The rear half of a cabinet's sloping top cover needs a support near each side edge, which also holds it down.
- Cover: formed ABS, 3 mm thick, painted outside. No fastener may show on it.
- Below it: a 4 mm steel plate with a 4.5 mm hole at each support.
- Over that hole the cover's underside is 54 mm above the plate and slopes by about 8 degrees. Left and right slope in mirrored directions.
- A 4.2 x 16 tapping screw comes up through the plate.
- People lean on the cover with up to 250 N.
- Need: 200 a year, with no money for a mould.

With no fastener allowed through the cover, the pillar has to be bonded under it. That settles the material: ABS on ABS takes a solvent or structural bond well.

It is a 16 mm rod, sawn square at the foot and at about 8 degrees at the top, so the whole end face meets the cover. 250 N on about 190 mm² is 1.3 MPa, so the diameter serves the glue area and the screw more than the load.

A 3.3 mm pilot hole, 15 mm deep, runs up the axis. The screw uses 12 mm of it after passing the plate. As the hole is central, the rod can be turned to face either slope, and one part serves both sides.

The model, in build123d:

```python
"""Side pillar."""

from math import atan2, cos, degrees, hypot, radians, sin, sqrt, tan
from build123d import *

TILT = 30  # slope of the flat top of the cover's mound
RIM = 934
FRONT = (-308, -288)
DECK_T = 3
MOUND_Y = -138
MOUND_Z = 1011
MOUND_TOP = (86, 84)
MOUND_FOOT = (253, 360)
TOP_Z = 876
TOP_T = 4
PILLAR = 16
PILOT = (3.3, 15)  # for a 4.2 tapping screw
PILLARS = {  # the deck that each kind carries, and where it stands
    "Nose": ("Front", [(100, -243), (-100, -243)]), "Front": ("Front", [(210, -160), (-210, -160)]),
    "Side": ("Rear", [(225, -110), (-225, -110)]), "Middle": ("Rear", [(25, 115)]), "Rear": ("Rear", [(215, 95), (-215, 95), (150, 200), (-150, 200), (0, 225)])}
UP, CUT = (Align.CENTER, Align.CENTER, Align.MIN), Mode.SUBTRACT


def polar(r, angle):
    return r * cos(radians(angle)), r * sin(radians(angle))


def rod(d, z0, z1, mode=Mode.ADD):
    with Locations((0, 0, min(z0, z1))):
        Cylinder(d / 2, abs(z1 - z0), align=UP, mode=mode)


def mound(angle):
    """Along a ray from the mound's middle: the edge of the mound's top, and its foot."""
    c, s = polar(1, angle)
    side, back, front = *MOUND_FOOT, MOUND_Y - FRONT[1] - 5
    foot = 1 / hypot(c / side, s / back) if s > 0 else 1 / (abs(c / side) ** 2.6 + abs(s / front) ** 2.6) ** (1 / 2.6)
    return 1 / hypot(c / MOUND_TOP[0], s / MOUND_TOP[1]), foot


def deck_z(x, y, inset=0):
    """The deck's height: a flat top that slopes by TILT, and a hollow flank that runs out level at the rim."""
    if inset:
        gx, gy = (deck_z(x + 3, y) - deck_z(x - 3, y)) / 6, (deck_z(x, y + 3) - deck_z(x, y - 3)) / 6
        return deck_z(x, y) - inset * sqrt(1 + gx * gx + gy * gy)
    reach, angle = hypot(x, y - MOUND_Y), degrees(atan2(y - MOUND_Y, x))
    edge, foot = mound(angle)

    def sharp(r):
        top = MOUND_Z + min(r, edge) * sin(radians(angle)) * tan(radians(TILT))
        return top if r < edge else RIM + 1 + (top - RIM - 1) * max(0, (foot - r) / (foot - edge)) ** 2.1
    return sum(sharp(reach + d) * (16 - abs(d)) for d in range(-15, 16)) / 256


def pillar_top(x, y):
    """Height, slope and downhill heading of the deck's underside over a pillar."""
    gx, gy = (deck_z(x + 6, y, DECK_T) - deck_z(x - 6, y, DECK_T)) / 12, (deck_z(x, y + 6, DECK_T) - deck_z(x, y - 6, DECK_T)) / 12
    return deck_z(x, y, DECK_T) - TOP_Z - TOP_T - 0.12, degrees(atan2(hypot(gx, gy), 1)), degrees(atan2(-gy, -gx))


kind = "Side"

height, slope, _ = pillar_top(*PILLARS[kind][1][0])
with BuildPart() as pillar:
    rod(PILLAR, 0, height + 10)
    split(bisect_by=Plane(Pos(0, 0, height) * Rot(0, slope, 0)), keep=Keep.BOTTOM)
    rod(PILOT[0], 0, PILOT[1], CUT)

result = pillar.part
```
